A burner nozzle, 89 mm across at its tip and 91 mm higher up, dips into a port in a cart's deck to have its moxa stick lit by hot air from below. Design the flexible closure of that port. It should close round the nozzle, shut most of the opening when the nozzle leaves, and let ash tipped on it run to the middle and fall into the bin.

Take the deck's surface on the port's axis as zero. The rim is held in a 158 mm seat, between a shoulder at z = +1 (inner diameter 146) and a clamp ring at z = -0.6 (inner diameter 150). The bin's rim, 146 mm in diameter, must seal against the underside at z = -1. There is free depth of 60 mm below the deck in the middle. 100 a year, several dips a day.

The closure must bend several times a day beside a hot-air jet, so it is silicone. It is pressed in a two-part mould whose upper half carries blades that form the slits.

The rim is 157 mm in diameter and 2 mm thick. The clamp leaves 1.6 mm, so it is squeezed by 0.4 mm. The flat underside continues inward to 142 mm, which gives the bin's rim a face to meet. There the two only touch, with no squeeze, so a deck that comes out slightly high would leave a gap. The underside therefore has a skirt 1 mm thick, 5 mm deep and 145 mm in outer diameter: it enters the bin, which is 144.4 mm wide inside, and overlaps its wall by 0.3 mm all round, so it still seals if the deck stands 3 mm high. A chamfer narrows its tip to 143.8 mm, which leads it into the bin.

From there a cone falls 50 mm to a 40 mm eye. A flat sheet would keep the ash lying on it; a cone that is steep enough leads it toward the eye, and also guides the nozzle in. Loose ash needs some 40° to slide, and this cone slopes at 45°. One that fell only 18 mm to an 18 mm eye would slope at 16°, and most of the ash would stay until the next dip shook it down. With a wall 2 mm thick across the slope, the cone reaches 52 mm below the deck, within the free 60 mm, and its flaps are 62 mm long, against 57 mm in the flatter one. Six slits run out to a radius of 64 mm. Together with the eye they leave some 11% of the 146 mm opening free at rest. The nozzle's radius is about 45 mm, so each flap has some 19 mm in which to bend. The slits taper from about 3 mm at the eye to 1.2 mm near their ends, and stay open by that much at rest. Each ends in a round 4 mm hole, because silicone starts to tear at sharp corners as the flaps bend.

CAD program (build123d, mm):

```python
"""Diaphragm."""

from build123d import *

PORT_BORE = 146
DIAPHRAGM_D, DIAPHRAGM_T, DIAPHRAGM_DIP, DIAPHRAGM_EYE, SLIT_R, SLITS, SLIT_END = 157, 2, 50, 40, 64, 6, 4
CONE_T = 2.8  # measured upright: 2 mm across the slope of 45 degrees
BIN_SKIRT_D, BIN_SKIRT_T, BIN_SKIRT_H = 145, 1, 5  # enters the ash bin and seals against its wall
DIAPHRAGM_SECTION = [(DIAPHRAGM_D, 1), (PORT_BORE - 6, 1), (DIAPHRAGM_EYE, 1 - DIAPHRAGM_DIP),
                     (DIAPHRAGM_EYE, 1 - DIAPHRAGM_DIP - CONE_T), (PORT_BORE - 6 + 2 * (CONE_T - DIAPHRAGM_T), 1 - DIAPHRAGM_T),
                     (BIN_SKIRT_D - 2 * BIN_SKIRT_T, 1 - DIAPHRAGM_T), (BIN_SKIRT_D - 2 * BIN_SKIRT_T, 1 - DIAPHRAGM_T - BIN_SKIRT_H),
                     (BIN_SKIRT_D, 1 - DIAPHRAGM_T - BIN_SKIRT_H, 0.6), (BIN_SKIRT_D, 1 - DIAPHRAGM_T), (DIAPHRAGM_D, 1 - DIAPHRAGM_T)]


def outline(*corners):
    """Half of a turned section, from (diameter, z) corners. A third number chamfers the corner, or rounds it if it is negative."""
    with BuildSketch(Plane.XZ) as half:
        with BuildLine():
            Polyline(*[(d / 2, z) for d, z, *_ in corners], close=True)
        make_face()
        for d, z, size in (corner for corner in corners if len(corner) == 3):
            vertex = half.vertices().sort_by_distance((d / 2, z, 0))[0]
            chamfer(vertex, size) if size > 0 else fillet(vertex, -size)
    return half.sketch


with BuildPart() as part:
    revolve(outline(*DIAPHRAGM_SECTION), Axis.Z)
    with BuildSketch():
        with PolarLocations(0, SLITS, 45):
            Polygon((6, -1.8), (SLIT_R - SLIT_END / 2, -0.6), (SLIT_R - SLIT_END / 2, 0.6), (6, 1.8), align=None)
        with PolarLocations(SLIT_R - SLIT_END / 2, SLITS, 45):  # round ends, as silicone tears from sharp corners
            Circle(SLIT_END / 2)
    extrude(amount=2 * DIAPHRAGM_DIP, both=True, mode=Mode.SUBTRACT)

result = part.part
```
